Solid copper wires of 0.40 to 0.64 mm, still insulated, are to be driven from above into this contact, which must bare them, grip them gas-tight for years and pass 1.5 A to a circuit board. It stands in a plastic pocket whose ends are 3.0 mm apart and 0.6 mm wide; with heights from the pocket's floor, the wire comes to rest with its axis at about 8.3 and the block ends at 11.8. Below, the floor is 1.2 thick and the board 1.6, both with 1.2 mm holes. The tool strikes with 120 N in all, and 9.6 million pieces are needed a year.

A flat fork needs no bends, which suits 9.6 million a year: phosphor bronze strip, 0.35 mm, cut in a progressive die and tinned for solder and for the joint with copper.

A vee, 1.4 mm wide at the top, centres the wire and cuts its insulation. The slit below is 0.28 mm, so the thinnest copper still spreads it by 0.12 mm and the thickest by 0.36. It runs down to a round eye, 0.4 mm across, at 4.7 mm, because a sharp end would crack. This leaves about 3.6 mm of tine below the wire to act as a spring, but not a fully elastic one. Each tine is 1.25 mm deep beside the eye and moves out by 0.06 to 0.18 mm, which as a plain cantilever strains it by 1.5 × 1.25 × 0.06 / 3.6² = 0.9% with the thinnest copper and 2.6% with the thickest; hard phosphor bronze yields at about 0.6%. The tines still grip, as they spring back by about 0.1 mm over the pair, but after a 0.64 mm wire the slit stays over 0.5 mm wide and would hold a 0.40 mm one loosely. So a used contact must never take a thinner wire, and the thickest needs a test for cracks at the eye and for lasting grip before the die is made. The tines taper from 2.9 to 2.2 mm over their pair, which keeps them clear of the pocket as they spread.

Barbs 3.2 mm wide bite into the pocket's ends. The shoulders bear on only 0.6 mm² of floor, so the blow needs a test. The 0.8 mm tail ends 1.2 mm below the board.

CAD program (CadQuery, mm):

```python
"""Blade contact. A fork whose vee cuts the insulation and whose slit grips 0.40 to 0.64 mm of copper."""

import cadquery as cq

TAIL_L = 2.8
BLOCK_FLOOR = 1.2
BLADE_W, BLADE_TIP_W, BLADE_T, BLADE_H, BLADE_TAIL_W = 2.9, 2.2, 0.35, 10.8, 0.8
BARB_W, BARB_Z = 3.2, 0.9
SLIT_W, EYE_D, EYE_Z, VEE_W, VEE_H = 0.28, 0.4, 4.7, 1.4, 1.2


def blade_edge():
    """One side of a blade, from the tip of its tail over the barb to the tip of its tine."""
    tail, tip, ease = BLADE_TAIL_W / 2, -BLOCK_FLOOR - TAIL_L, BLADE_T / 2
    return [(tail - ease, tip), (tail, tip + ease), (tail, 0), (BLADE_W / 2, 0), (BARB_W / 2, BARB_Z), (BLADE_W / 2, BARB_Z),
            (BLADE_W / 2, EYE_Z), (BLADE_TIP_W / 2, BLADE_H)]


blade = (
    cq.Workplane("XZ")
    .polyline(blade_edge() + [(-x, z) for x, z in reversed(blade_edge())])
    .close()
    .extrude(BLADE_T / 2, both=True)
)
eye = cq.Workplane("XZ").center(0, EYE_Z).circle(EYE_D / 2).extrude(BLADE_T, both=True)
slit = (
    cq.Workplane("XZ")
    .center(0, EYE_Z)
    .rect(SLIT_W, BLADE_H, centered=(True, False))
    .extrude(BLADE_T, both=True)
)
vee = (
    cq.Workplane("XZ")
    .polyline([(0, BLADE_H - VEE_H), (VEE_W / 2, BLADE_H), (-VEE_W / 2, BLADE_H)])
    .close()
    .extrude(BLADE_T, both=True)
)

result = blade.cut(eye).cut(slit).cut(vee)
```
